Warm air has to leave a desktop instrument's tower through its lid, which lies on two side walls and between two end walls that stand 93 mm apart, are 98 mm wide, rise 8 mm above the lid's seat and have top corners of 4 mm radius. M3 screws come through the end walls 29.5 mm on either side of the middle and 4 mm above the seat. The air inlet below has 660 mm² and the outlet should be larger, with no opening wider than 4 mm, so that a dropped M3 screw's head can't pass; the yearly need is 50 pieces, for indoor use.

The lid fills the space that the walls leave: 98 x 93 x 8 mm, milled from aluminium 6061-T6 plate. The two upper edges that run from end wall to end wall have the walls' 4 mm radius, so the top runs through without a step.

Four M3 threads, 7 mm deep, lie at mid thickness in the two edges that face the end walls. That leaves 2.5 mm of metal above and below each, and no screw shows on top.

Seven slots, 3 mm wide and 50 mm long, give about 1,040 mm², half as much again as the inlet. They stay within 25 mm of the middle, while the threads end 39.5 mm from it, so the two never meet. Black anodising protects the surface.

CAD program (CadQuery, mm):

```python
"""Top cap."""

import cadquery as cq

TOWER_W = 98
TOWER_D = 105
END_T = 6
END_CORNER = 4
CAP_T = 8
INSIDE_D = TOWER_D - 2 * END_T
CAP_SCREW_X = 29.5
EDGE_THREAD = 7
VENT_W = 3
VENT_PITCH = 5.5
VENTS = [k * VENT_PITCH for k in range(-3, 4)]
OUTLET_L = 50  # slots in the top cap let the warm air out

cap = (
    cq.Workplane("XY")
    .box(TOWER_W, INSIDE_D, CAP_T, centered=(True, True, False))
    .edges("|Y and >Z")
    .fillet(END_CORNER)
    .faces(">Z")
    .workplane(origin=(0, 0, 0))
    .pushPoints([(x, 0) for x in VENTS])
    .slot2D(OUTLET_L, VENT_W, 90)
    .cutThruAll()
)

for k in (-1, 1):
    bores = (
        cq.Workplane("XZ", origin=(0, k * INSIDE_D / 2, CAP_T / 2))
        .pushPoints([(-CAP_SCREW_X, 0), (CAP_SCREW_X, 0)])
        .circle(3 / 2)
        .extrude(k * EDGE_THREAD)
    )
    cap = cap.cut(bores)

result = cap
```
